A motor's holding brake is released by a coil of 1,030 turns of 0.28 mm enamelled wire, and this part carries and insulates that coil. It sits in a ring-shaped pocket of the iron yoke, 38 mm inside, 57 mm outside and 17 mm deep, and nothing may stand out of the pocket, because a steel plate closes on the yoke's face. The wire's ends leave through a slot in the pocket's outer wall, 3 mm wide and 4.5 mm deep from the yoke's face. The coil takes 13 W for as long as the machine runs, and its wire can reach 130 °C. 20,000 a year.

The winding needs most of the pocket's 161 mm²: 1,030 wires of 0.28 mm are 63 mm² of metal, and about 100 mm² with their enamel and the gaps between them. So the walls are thin. The tube is 1.1 to 1.3 mm thick, and the flanges thin from 1.3 mm at the root to 0.9 mm at the rim. That leaves a winding space of about 103 mm², filled to 61% with copper, which calls for winding in layers.

PBT with 30% glass stands 130 °C and fills such walls. It is injection moulded, with two slides forming the winding space.

The bore starts at 38.2 mm and opens by 0.6° of draft. Its mouths are rounded at 1.9 mm, which leads it on to the inner pole. The inside corners have 0.7 mm. At 55.8 mm outside, it leaves 0.6 mm all round for potting resin, which carries the heat to the iron. It is 16 mm long, so it ends 1 mm below the yoke's face.

The start of the wire lies at the tube, and leaves through a slot in the flange next to the yoke's face. Without the slot it would have to climb 7.5 mm between a flange and some 24 layers, where it pushes them aside and chafes its enamel. The slot runs from the rim down to the tube, and 0.1 mm into it, so that the rounded inside corner doesn't lift the wire. It is 1 mm wide at the tube and 1.3 mm at the rim, which is draft for the slide that forms it. The bobbin goes into the pocket with this slot in line with the yoke's.

The model, in CadQuery:

```python
"""Brake bobbin."""

from math import radians, tan
import cadquery as cq

POCKET_IN = 38
POCKET_OUT = 57
BOBBIN_L, BOBBIN_T, BOBBIN_RIM, BOBBIN_PLAY, BOBBIN_DRAFT = 16, 1.3, 0.9, 0.1, 0.6
BOBBIN_ROOT_R, BOBBIN_EDGE_R = 0.7, 1.9  # inside and outside, where its tube meets the flanges
POTTING_GAP = 0.6
SLOT_W, SLOT_DRAFT, SLOT_SINK = 1, 1, 0.1  # for the start of the wire: width at the tube, draft, depth into the tube


def lean(length, angle):
    return abs(length) * tan(radians(angle))


BOBBIN_IN, BOBBIN_OUT = POCKET_IN / 2 + BOBBIN_PLAY, POCKET_OUT / 2 - POTTING_GAP
WINDING = [(BOBBIN_OUT, BOBBIN_RIM), (BOBBIN_IN + BOBBIN_T, BOBBIN_T),
           (BOBBIN_IN + BOBBIN_T, BOBBIN_L - BOBBIN_T), (BOBBIN_OUT, BOBBIN_L - BOBBIN_RIM)]
SLOT_FLOOR, SLOT_END = BOBBIN_IN + BOBBIN_T - SLOT_SINK, POCKET_OUT / 2
SLOT_MOUTH = SLOT_W + 2 * lean(SLOT_END - SLOT_FLOOR, SLOT_DRAFT)
START_SLOT = [(SLOT_W / 2, SLOT_FLOOR), (SLOT_MOUTH / 2, SLOT_END), (-SLOT_MOUTH / 2, SLOT_END), (-SLOT_W / 2, SLOT_FLOOR)]


def winding_section():
    return cq.Sketch().polygon(WINDING + WINDING[:1]).vertices("<X").fillet(BOBBIN_ROOT_R).reset()


def bobbin_ring():
    """The bobbin with its winding space filled. The rounded mouths of its bore lead it on to the inner pole."""
    return (
        cq.Workplane("XZ")
        .polyline([(BOBBIN_IN, 0), (BOBBIN_OUT, 0), (BOBBIN_OUT, BOBBIN_L),
                   (BOBBIN_IN + lean(BOBBIN_L, BOBBIN_DRAFT), BOBBIN_L)])
        .close()
        .revolve(360, (0, 0, 0), (0, 1, 0))
        .faces("%CONE").edges("%CIRCLE")
        .fillet(BOBBIN_EDGE_R)
    )


winding = cq.Workplane("XZ").placeSketch(winding_section()).revolve(360, (0, 0, 0), (0, 1, 0))

# in the flange next to the yoke's face, in line with the yoke's slot
start_slot = cq.Workplane("XY").polyline(START_SLOT).close().extrude(BOBBIN_T + BOBBIN_ROOT_R, both=True)

result = bobbin_ring().cut(winding).cut(start_slot)
```
